In the rear right corner of an RF generator, a 100 x 70 mm driver board and the top cover's safety switch need a common support. Positions are in mm right of the centreline (x), forward of the rear face (y) and above the underside (z). The 2 mm rear panel has 5.5 mm holes at x 79, 142, 196, z 137; the side wall, inner face at x 210, has 4.5 mm holes at y 50, 90, z 137. The rear panel's own side flange ends at y 25. Board screws are at x 89, 179, y 23, 83, with the underside at z 157. The switch, 28 mm long, mounts on a rear-facing surface at x 120, y 110, z 182; the cover presses it down with up to 10 N, and its height may err by 2.5 mm. A 35 mm square water block, centred at x 169.5, z 117.5, projects 42 mm from the panel. Build rate: 600 a year.

Two walls meet in this corner, and the shelf is fixed to both. The switch is about 100 mm forward of the rear panel, so the flange on the side wall keeps its height from depending on the rear bend alone. Even without it, 10 N × 101 mm over the 77 mm of rear flange left between holes gives 20 MPa.

The shelf is 2 mm 5052-H32, laser cut and folded. The rear flange reaches down to z 129, but the water block rises to z 135. A 38 mm notch clears the block by 1.5 mm on each side and leaves flange for all three screws. The side flange starts at y 40, in front of the rear panel's own flange.

At the front a 36 mm wide tab is bent up for the switch, 4 mm wider than its body at each end. The deck, the tab and the switch holes are one piece, so few tolerances add up between the switch and the cover.

Holes take press-in nuts for both walls, studs for the switch and standoffs that hold the board 8 mm above the deck.

The model, in FreeCAD:

```python
"""Driver shelf."""

import FreeCAD as App
import Part
from FreeCAD import Vector

RIGHT = Vector(1, 0, 0)
FRONT = Vector(0, 1, 0)
UP = Vector(0, 0, 1)
PRESS_HOLE = {"Clinch nut M4": 5.4, "Clinch nut M5": 6.4, "Standoff": 4.2, "Switch stud": 3}
STANDOFF = 10
WIDTH, HEIGHT, T = 424, 220, 2
WALL = WIDTH / 2 - T
WATER_OUT = (169.5, 117.5)
DRIVER_Z = 157
DRIVER_HOLES = [(x, y) for x in (89, 179) for y in (23, 83)]
SHELF_Z, SHELF_FRONT = DRIVER_Z - STANDOFF, 112
SWITCH_HOLES = [(-11.1, 5.15), (11.1, -5.15)]
COVER_PLUNGER = 36  # 2.5 past its switching point, and 2.5 short of its stop
tab, switch = 120, HEIGHT - T - COVER_PLUNGER  # pressed by the top cover


def fold(start, corner, end, along, t=T):
    """Sheet bent along a middle line, inside radius one thickness, extruded by the vector along."""
    u, v = (start - corner).normalize(), (end - corner).normalize()
    r, h = 1.5 * t, t / 2
    centre = corner + (u + v) * r
    middle = (u + v).normalize()
    p, q = corner + u * r, corner + v * r
    outline = [
        Part.LineSegment(start - v * h, p - v * h),
        Part.Arc(p - v * h, centre - middle * (r + h), q - u * h),
        Part.LineSegment(q - u * h, end - u * h),
        Part.LineSegment(end - u * h, end + u * h),
        Part.LineSegment(end + u * h, q + u * h),
        Part.Arc(q + u * h, centre - middle * (r - h), p + v * h),
        Part.LineSegment(p + v * h, start + v * h),
        Part.LineSegment(start + v * h, start - v * h),
    ]
    return Part.Face(Part.Wire([edge.toShape() for edge in outline])).extrude(along)


def press_holes(kind, points, way):
    """Cutters through the sheet, from points on its middle."""
    return [Part.makeCylinder(PRESS_HOLE[kind] / 2, 2 * T, p - way * T, way) for p in points]


y, z, x = 1.5 * T, SHELF_Z + T / 2, WALL - T / 2
tab_y = SHELF_FRONT - T / 2

deck = fold(Vector(70, y, z - 19), Vector(70, y, z), Vector(70, SHELF_FRONT - 8, z), RIGHT * (WALL - 6 - 70))
side = fold(Vector(x - 10, 40, z), Vector(x, 40, z), Vector(x, 40, z - 19), FRONT * 60)
switch_tab = fold(Vector(tab - 18, 100, z), Vector(tab - 18, tab_y, z), Vector(tab - 18, tab_y, switch + 12), RIGHT * 36)
shelf = deck.multiFuse([side, switch_tab]).removeSplitter()

cutters = [Part.makeBox(38, 10, 19 + T, Vector(WATER_OUT[0] - 19, 0, z - 19))]
cutters += press_holes("Clinch nut M5", [Vector(hx, y, 137) for hx in (79, 142, 196)], FRONT)
cutters += press_holes("Clinch nut M4", [Vector(x, hy, SHELF_Z - 10) for hy in (50, 90)], RIGHT)
cutters += press_holes("Switch stud", [Vector(tab + hx, tab_y, switch + hz) for hx, hz in SWITCH_HOLES], FRONT)
cutters += press_holes("Standoff", [Vector(hx, hy, z) for hx, hy in DRIVER_HOLES], UP)

result = shelf.cut(cutters).removeSplitter()
Part.show(result)
```
